This lid closes a drone's battery pack, holds its contacts and is what the thumb pushes on when the pack is drawn out. Datum: centre line, x forward from the pack's tail end, z up from the joint with the tray.

The ABS tray is 62 × 26 mm with 1 mm walls. Rails pass over the long edges with undersides at z 1.2. The roof above has a notch 20 mm wide, from x 7 rearward and above z 4.3. Four spring contacts, 0.9 wide, at y ±1.25 and ±3.75, press rearward with 1 N each at x 4.5, z 3.8, on two 0.3 mm brass pads, one a pole. The poles must never bridge. Behind the pads stands the charger board, 20 × 8 × 0.8 mm, centred at z −5.5. The cell, 52 × 23 × 10 mm, hangs below on 1 mm tape, its rear end at x 7.8; the charger's socket, 7.5 mm wide, reaches forward to x 6.2. The tray's latch tab sticks out 4.5 mm behind the tail. 200,000 a year.

ABS again, because the lid is to be welded to an ABS tray by ultrasound. A 1 mm plate covers the pack and passes under the rails, and a 0.7 mm tongue inside the tray's walls locates it. A flat rim outside the tongue would weld poorly, as nothing would gather the heat along a line. So a ridge runs all round it over the middle of the tray's wall, 0.3 mm high and 0.6 mm wide at its foot. Until it melts the lid stands on it, with 0.4 mm of the tongue already inside the tray. Melted, it spreads over the 1 mm wall to a film of about 0.1 mm, which takes half of the 0.2 mm under the rails.

At the tail the lid rises into a hollow block 19.5 mm wide. In the 20 mm notch that leaves about 0.3 mm a side, so the roof itself limits how far the pads can stray from the contacts. Each pad lies 1 mm deep in a slot of its own, away from loose metal. The wall between the slots is 0.9 mm thick; the nearest contact is 0.35 mm from it, more than the side play, so no contact can reach the other pole. Ribs back the pads against the springs, and corner posts hold the charger.

The block runs 4.5 mm past the tail, over the latch tab, with three low ribs for the thumb. The slots' fronts lean 3° where the mould shuts, so no slide is needed.

The part in CadQuery (millimetres):

```python
"""Pack lid. Carries the cell, the charger and the pads, so that all are soldered in the open. Its raised tail shrouds the pads, centres in the roof's notch, and is the grip.
Drawn where it stands in the drone: x runs rearward, with the pack's tail end at x 45, and the joint with the tray is at z 38.5."""

from math import atan2, cos, radians, tan
import cadquery as cq

WALL, RIB = 1.1, 1
DRAFT = 0.7
SHUT_DRAFT = 3  # edges along which the mould's halves shut on each other
CORNER_R = 0.55
TAIL_X = 45
PACK_FRONT = -17
PACK_Y = 13
PACK_TOP = 39.5
PACK_WALL = 1
CELL_L = 52
CELL_X = -14.8
GRIP_X, GRIP_END, GRIP_TOP, GRIP_Y, GRIP_RIBS = 39.5, 49.5, 45.2, 9.75, (45.6, 47.2, 48.8)
STRIP_T = 0.3
PAD_X = 40.5
PAD_YS = (0.55, 6.6)
SLOT_YS, SLOT_TOP = (0.45, 4.8), 43.4  # each pad lies 1 mm deep in a slot of its own
FINGER_YS = (-3.75, -1.25, 1.25, 3.75)


def both_sides(half):
    """A closed outline from its half on the +y side, given from nose to tail."""
    return [(x, -y, *r) for x, y, *r in half] + half[::-1]


def one_side(points, side):
    return [(x, side * y, *r) for x, y, *r in points]


def oblong(x0, x1, y0, y1, r=0):
    return [(x0, y0, r), (x1, y0, r), (x1, y1, r), (x0, y1, r)]


def outline(points, z=0, inset=0):
    """A closed wire through corners (x, y) or (x, y, radius), drawn in by inset."""
    spots = [cq.Vector(p[0], p[1], z) for p in points]
    sense = 1 if sum(a.cross(b).z for a, b in zip(spots, spots[1:] + spots[:1])) > 0 else -1
    corners = []
    for k, p in enumerate(points):
        a, b = (spots[k] - spots[k - 1]).normalized(), (spots[(k + 1) % len(spots)] - spots[k]).normalized()
        turn = atan2(a.cross(b).z, a.dot(b))
        tip = spots[k] + cq.Vector(0, 0, sense).cross(a + b) * (inset / (1 + a.dot(b)))
        r = max(p[2] - inset * (1 if turn * sense > 0 else -1), 0.2) if len(p) > 2 and p[2] else 0
        cut = r * tan(abs(turn) / 2)
        corners.append((tip - a * cut, tip + (b - a).normalized() * (r / cos(turn / 2) - r), tip + b * cut) if r else (tip,))
    edges = []
    for corner, following in zip(corners, corners[1:] + corners[:1]):
        edges += [cq.Edge.makeThreePointArc(*corner)] if len(corner) > 1 else []
        edges.append(cq.Edge.makeLine(corner[-1], following[0]))
    return cq.Wire.assembleEdges(edges)


def drafted(points, z0, z1, draft=DRAFT, inset=0):
    """A prism that has this outline at z0 and narrows towards z1."""
    wires = [outline(points, z0, inset), outline(points, z1, inset + abs(z1 - z0) * tan(radians(draft)))]
    return cq.Workplane(obj=cq.Solid.makeLoft(wires, True))


PACK = both_sides([(PACK_FRONT, PACK_Y - 1.5, 0.6), (PACK_FRONT + 2, PACK_Y, 1.2), (TAIL_X, PACK_Y, 1.2)])
LID_Z = PACK_TOP - PACK_WALL
CHARGER_X = PAD_X + STRIP_T
CHARGER_Z = 33
CHARGER_T = 0.8
CHARGER_W = 20


def grip_room():
    return drafted(oblong(PAD_X - 0.1, TAIL_X - PACK_WALL, PACK_WALL - GRIP_Y, GRIP_Y - PACK_WALL), LID_Z - 1, GRIP_TOP - WALL)


def under_grip():
    room = drafted(oblong(TAIL_X - 0.1, GRIP_END + 3, -GRIP_Y - 1, GRIP_Y + 1), LID_Z - 1, GRIP_TOP - 1.4, SHUT_DRAFT)
    return room.faces(">Z").edges().fillet(CORNER_R)


def pad_slot(side):
    """The slots' fronts lean, where the core shuts on the cavity."""
    front = drafted(oblong(GRIP_X - 0.05, TAIL_X, -GRIP_Y, GRIP_Y), SLOT_TOP, LID_Z - 1, -SHUT_DRAFT)
    return drafted(one_side(oblong(GRIP_X - 1, PAD_X + 0.2, *SLOT_YS), side), SLOT_TOP, LID_Z - 1, -0.55).intersect(front)


lid = drafted(PACK, LID_Z, PACK_TOP).faces(">Z").edges().chamfer(0.4)
lid = lid.union(drafted(PACK, LID_Z, LID_Z - 0.7, 3, PACK_WALL + 0.05))  # tongue that locates it for welding
lid = lid.cut(
    drafted(oblong(PACK_FRONT, TAIL_X, -PACK_Y, PACK_Y, 3.4), LID_Z - 0.7, LID_Z, 3, PACK_WALL + 1.2)
    .faces(">Z").edges().fillet(CORNER_R)
)

# the grip, with a fillet where it rises from the lid's top
lid = (
    lid.union(drafted(oblong(GRIP_X - 0.05, GRIP_END, -GRIP_Y, GRIP_Y, 1), LID_Z, GRIP_TOP))
    .edges(cq.selectors.BoxSelector((GRIP_X - 0.5, -GRIP_Y - 0.05, PACK_TOP - 0.05), (TAIL_X, GRIP_Y + 0.05, PACK_TOP + 0.05)))
    .fillet(CORNER_R)
)
for x in GRIP_RIBS:
    lid = lid.union(drafted(oblong(x - 0.45, x + 0.45, 1.5 - GRIP_Y, GRIP_Y - 1.5), GRIP_TOP, GRIP_TOP + 0.5, 15))
lid = lid.cut(grip_room()).cut(under_grip()).cut(pad_slot(-1)).cut(pad_slot(1))

middle, roof = sum(FINGER_YS[2:]) / 2, GRIP_TOP - 0.5
lid = lid.union(drafted(oblong(PAD_X - 0.5, TAIL_X - 0.6, 0.02 - SLOT_YS[0], SLOT_YS[0] - 0.02), LID_Z, roof, -0.55))  # the wall between the two poles
behind = CHARGER_X + CHARGER_T
ribs = [
    (oblong(CHARGER_X + 0.07, TAIL_X - 0.6, middle - RIB / 2, middle + RIB / 2), LID_Z, roof),  # backs the pad
    (oblong(PAD_X - 0.5, TAIL_X - 0.6, PAD_YS[1] + 0.15, PAD_YS[1] + 0.15 + RIB), LID_Z, roof),
    (oblong(behind + 0.06, behind + 1.1, GRIP_Y - 0.8, CHARGER_W / 2 + 0.6), CHARGER_Z + 0.3, LID_Z + 0.3),  # corner posts of the charger
    (oblong(CHARGER_X - 0.2, behind + 1.15, CHARGER_W / 2 + 0.1, CHARGER_W / 2 + 1.1), CHARGER_Z + 0.3, LID_Z + 0.3),
]
for side in (-1, 1):
    for plan, low, high in ribs:
        lid = lid.union(drafted(one_side(plan, side), low, high, -DRAFT))
guard = CELL_X + CELL_L + 0.5
lid = lid.union(drafted(oblong(guard, guard + RIB, -3, 3), CHARGER_Z - 1.5, LID_Z + 0.5, -DRAFT))  # keeps the cell off the charger's socket
# the ridge that melts in welding, drawn as moulded: it reaches 0.3 into the middle of the tray's wall
lid = lid.union(
    drafted(PACK, LID_Z, LID_Z - 0.3, 43, PACK_WALL / 2 - 0.3)
    .cut(drafted(PACK, LID_Z, LID_Z - 0.3, -43, PACK_WALL / 2 + 0.3))
)

result = lid
```
